Posts beside a conveyor carry a bridge over the board. Each post stands on a small bracket that bolts to a conveyor leg. Your part is the bracket's back plate.

Datum is the top middle of the mating pad on the leg, a 76 mm wide, 95 mm high plate with four M10 threads at ±24 mm, 34 and 77 mm down. A 10 mm shelf, 76 mm wide, comes off your plate's face, flush with its top edge, with a 6 mm rib under it on the centre line. An M10 jack screw pushes up against the lower edge, in the middle, to set the bridge's height before the bolts are tightened.

The post brings 500 N down, 168 mm out from the pad's face. Eighteen a year.

The load tilts the plate with 500 x 0.168 = 84 N m about its lower edge. The upper pair of bolts takes most of it, about 630 N each, which is small for M10.

The plate repeats the pad's outline, 76 x 95 mm, so it bears over the full face. The thickness comes from the jack screw: a 12 mm edge gives the M10 tip a full seat. Between the bolts and the rib it then bends at under 20 MPa.

Four 11 mm holes leave half a millimetre each way for the height setting. At ±24 mm the 16 mm screw heads stand 13 mm clear of the rib. Cut by laser from S235, with shelf and rib welded on.

CAD program (OpenSCAD, mm):

```openscad
// Post back.

$fn = 96;

THICK = 12;
POST_PAD = [76, 95];
POST_PAD_BOLTS = [for (x = [-24, 24], z = [-34, -77]) [x, z]];
hole = 11;  // clearance for M10
corner = 2;
eps = 0.01;

// An outline with rounded corners, extruded upward from z = 0.
module blank(size, thick, radius) {
    linear_extrude(thick)
        translate([-size[0] / 2, -size[1]])
            offset(r = radius) offset(delta = -radius)
                square(size);
}

// Holes through a plate that lies on z = 0.
module pierce(points, d, thick) {
    for (p = points)
        translate([p[0], p[1], -eps])
            cylinder(d = d, h = thick + 2 * eps);
}

difference() {
    blank(POST_PAD, THICK, corner);
    pierce(POST_PAD_BOLTS, hole, THICK);
}
```
